An air cylinder, 40 mm square, stands on two posts above a round valve body, and this part ties them together. Take the underside's centre as datum. The body's end, 23.95 mm across with a flat 10.1 mm from the axis towards the back, enters from below to a height of 3 mm. A 16 mm threaded gland comes down through the middle into the body; its flange, 20 mm across and 2.5 mm thick, bears 5.5 mm above the datum and clamps with 3.5 kN. The posts stand at 8 mm height, at (14, 14) and (−14, −14), on spigots 8 mm across and 1.2 mm long, and M4 screws through them end 0.2 mm above the datum. The posts need a little side play so that the cylinder can centre itself. The air pulls the screws with 344 N in all, or pushes the posts with 289 N. The flat must hold the body's direction within 5 degrees. Stay within 45 mm square; 1,500 a year.

I mill it from 6061 and anodise it: the underside with its keyed pocket and threads first, then the top. It is 40 mm square to match the cylinder, with 2 mm corners.

The pocket is 24 mm across with its flat at 10.5 mm, which leaves the body's flat 0.4 mm. Its corners have a 2.5 mm radius that an end mill can cut and that the body's corners just clear, so the body can turn only about 2 degrees.

Between pocket and flange recess stays a 2.5 mm web, squeezed directly between gland and body. The flange bears on about 100 mm², so 3.5 kN gives 35 MPa. The recess sinks the flange flush.

Post pockets are 8.2 mm across and 1.5 mm deep. The posts land on their shoulders, not on their spigots, and have 0.2 mm of play. The 6.5 mm below each pocket is tapped M4.

The part in CadQuery (millimetres):

```python
"""Plate."""

import math

import cadquery as cq

EDGE, BREAK = 0.3, 0.2
M4 = (4, 0.7)
SQUARE = 40
HOLE_SQUARE, COUNTERBORE_D = 28, 8.2
POST_POCKET_H = 1.5
PLATE_T, PLATE_CORNER = 8, 2
TOP_PILOT_D, TOP_PILOT_L = 24, 3             # the body's end stands on the floor of the plate's pocket
KEY_Y = 10.5
KEY_R = 2.5
PLATE_HOLE_D, PLATE_RECESS_D = 16.5, 20.5    # for the gland's thread and flange
GLAND_FLANGE_T = 2.5
CORNERS = HOLE_SQUARE / 2
POST_PLACES = [(-CORNERS, -CORNERS), (CORNERS, CORNERS)]

key_x = math.sqrt((TOP_PILOT_D / 2) ** 2 - KEY_Y ** 2)
keyed = (
    cq.Workplane("XY")
    .moveTo(-key_x, KEY_Y)
    .threePointArc((0, -TOP_PILOT_D / 2), (key_x, KEY_Y))
    .close()
    .extrude(TOP_PILOT_L)
    .edges("|Z and >Y").fillet(KEY_R)
)

plate = (
    cq.Workplane("XY")
    .box(SQUARE, SQUARE, PLATE_T, centered=(True, True, False))
    .edges("|Z").chamfer(PLATE_CORNER)
    .cut(keyed)
    .faces("<Z or >Z").edges().chamfer(EDGE)
)

plate = (
    plate.faces(">Z").workplane(origin=(0, 0, PLATE_T))
    .pushPoints(POST_PLACES)
    .cboreHole(M4[0], COUNTERBORE_D, POST_POCKET_H)
    .faces(">Z").edges("%CIRCLE").chamfer(BREAK)
)

plate = (
    plate.faces(">Z").workplane(origin=(0, 0, PLATE_T))
    .cboreHole(PLATE_HOLE_D, PLATE_RECESS_D, GLAND_FLANGE_T)
    .faces(">Z").edges("%CIRCLE").edges(cq.selectors.RadiusNthSelector(-1)).chamfer(EDGE)
)

result = plate
```
